Under each rear motor of a spraying drone hangs a spray head. This part is the link between the motor's foot and the head, and hides the head's lead.

- Each end sits in a 25.1 mm bore, 20 mm deep. The floors of the two bores are 112 mm apart on one axis, which leans 19° from upright.
- An M4 bolt crosses each bore, both in the same direction: 10 mm from the upper floor and 15 mm from the lower one.
- A round plug stem, 14 mm across, rises 32 mm from the lower floor on the axis. The lower bolt passes through a 4.5 mm hole in it. A 4.5 mm lead comes down to it from above.
- The head weighs about 0.4 kg. At 1.9 g it pulls with 7.5 N, 43 mm to the side of the upper bore's mouth.
- Pesticide mist can reach the inside as well.
- 800 a year.

The load is tiny: 7.5 N × 43 mm is 0.32 N m, which a tube of 25 x 1.5 mm with a section modulus of 614 mm³ carries at about 0.5 MPa. So a stock size will do, and the part is 6061-T6 tube, sawn to 112 mm.

Its 25 mm outside slides into both bores with 0.1 mm of play. Extruded tube may be over size by more than that, so drawn tube is bought, and each length must pass a 25.05 mm ring before it is sawn. The 1.5 mm wall leaves a 22 mm passage, 4 mm clear all round the plug stem, so the lead can be plugged in and has room to bend.

Two 4.5 mm holes go straight through, 10 mm from the upper end and 15 mm from the lower. The bolts keep the head from turning as well as from dropping. They are drilled in one jig, because both must point the same way. The tube is anodised after drilling, so that its inside and the holes' edges are covered too.

CAD program (build123d, mm):

```python
"""Stalk. z = 0 is its upper end, and z runs down the tube."""

from build123d import *

CUT = Mode.SUBTRACT
X = Vector(1, 0, 0)
CLEAR = {3: 3.4, 4: 4.5, 5: 5.5, 6: 6.6}
STALK_D = 25
STALK_WALL = 1.5
STALK_L = 112
STALK_GRIP = 20


def circle(d, at=(0, 0), plane=Plane.XY):
    return plane * Face(Wire.make_circle(d / 2, Plane((*at, 0))))


def posts(points, along, d, length, mode=Mode.ADD):
    add([Solid.make_cylinder(d / 2, length, Plane(p, z_dir=along)) for p in points], mode=mode)


def holes(points, along, d, depth):
    posts(points, along, d, depth, CUT)


STALK_BOLTS = (STALK_GRIP / 2, STALK_L - 15)

with BuildPart() as stalk:
    extrude(circle(STALK_D) - circle(STALK_D - 2 * STALK_WALL), STALK_L)
    holes([(-STALK_D, 0, s) for s in STALK_BOLTS], X, CLEAR[4], 2 * STALK_D)

result = stalk.part
```
